An upright carries the driver's console of a field robot. Measure heights from the middle of the cross tube behind which it stands. There a steel plate touches its front face, with two 8 mm pins at 41 mm above and below; two 38 mm wide straps at the same heights squeeze it against the plate. The console slips over the top with a 32.45 mm square socket whose roof is at 383 mm, and an M6 cross bolt passes through it from side to side at 289 mm. Someone may push with 100 N in any direction at the stop button, about 420 mm up. It stands outdoors in rain. 100 a year are wanted.

The socket asks for a square section just under 32.45 mm, and 1 1/4 inch tube, 31.75 mm, leaves 0.35 mm a side for a coat and easy fitting. I take 6063-T6 with a 3 mm wall, sawn, drilled and powder coated.

The push bends the post above the upper strap, whose edge is at 60 mm. That makes 100 N × 0.36 m = 36 N m, and over about 2,900 mm³ it gives 12 MPa. A solid bar would add only weight.

Two 8.3 mm holes go through the front wall only and drop over the pins, so the post is plumb and at its height before the straps are tightened. The 6.6 mm console hole passes through both side walls. Its bolt works as a cross pin and is only snugged, so the tube needs no sleeve there. The post is 543 mm long and its foot ends 160 mm below the datum.

The part in FreeCAD (millimetres):

```python
"""Post. Its foot is at z = 0, 160 mm below the middle of the cross tube.

DECK, CROSS_Z, POST_FOOT, POST_TOP and CONSOLE_Z are heights above the ground.
"""

import FreeCAD as App
import Part
from FreeCAD import Vector

TUBE, WALL, TUBE_R = 38.1, 3, 3  # side of the cross tube; wall and corner radius of the post
SLIM = 31.75
DECK = 588  # underside of the cross tube
CROSS_Z = DECK + TUBE / 2
CLEAR = {3: 3.4, 3.5: 4.2, 4: 4.5, 5: 5.5, 6: 6.6, 8: 9}  # ISO 273 clearance holes
CLAMP_Z = 41
PIN_HOLE = 8.3
POST_FOOT = 447
POST_TOP = 990
CONSOLE_Z = 966
CONSOLE_BOLT_Z = -70
SIDES = (-1, 1)


def square_tube(size, foot, top, pins=()):
    """Upright tube that starts at z = 0. Pins enter the -y wall."""
    length = top - foot
    inner = size - 2 * WALL
    outside = Part.makeBox(size, size, length, Vector(-size / 2, -size / 2, 0))
    upright = [e for e in outside.Edges if abs(e.Vertexes[0].Z - e.Vertexes[1].Z) > 1]
    outside = outside.makeFillet(TUBE_R, upright)
    tube = outside.cut(Part.makeBox(inner, inner, length, Vector(-inner / 2, -inner / 2, 0)))
    for z in pins:
        tube = tube.cut(
            Part.makeCylinder(PIN_HOLE / 2, WALL, Vector(0, -size / 2, z - foot), Vector(0, 1, 0))
        )
    return tube


UPRIGHT_PINS = [CROSS_Z + s * CLAMP_Z for s in SIDES]

post = square_tube(SLIM, POST_FOOT, POST_TOP, pins=UPRIGHT_PINS)
post = post.cut(
    Part.makeCylinder(
        CLEAR[6] / 2,
        2 * SLIM,
        Vector(-SLIM, 0, CONSOLE_Z + CONSOLE_BOLT_Z - POST_FOOT),
        Vector(1, 0, 0),
    )
)

result = post
Part.show(result)
```
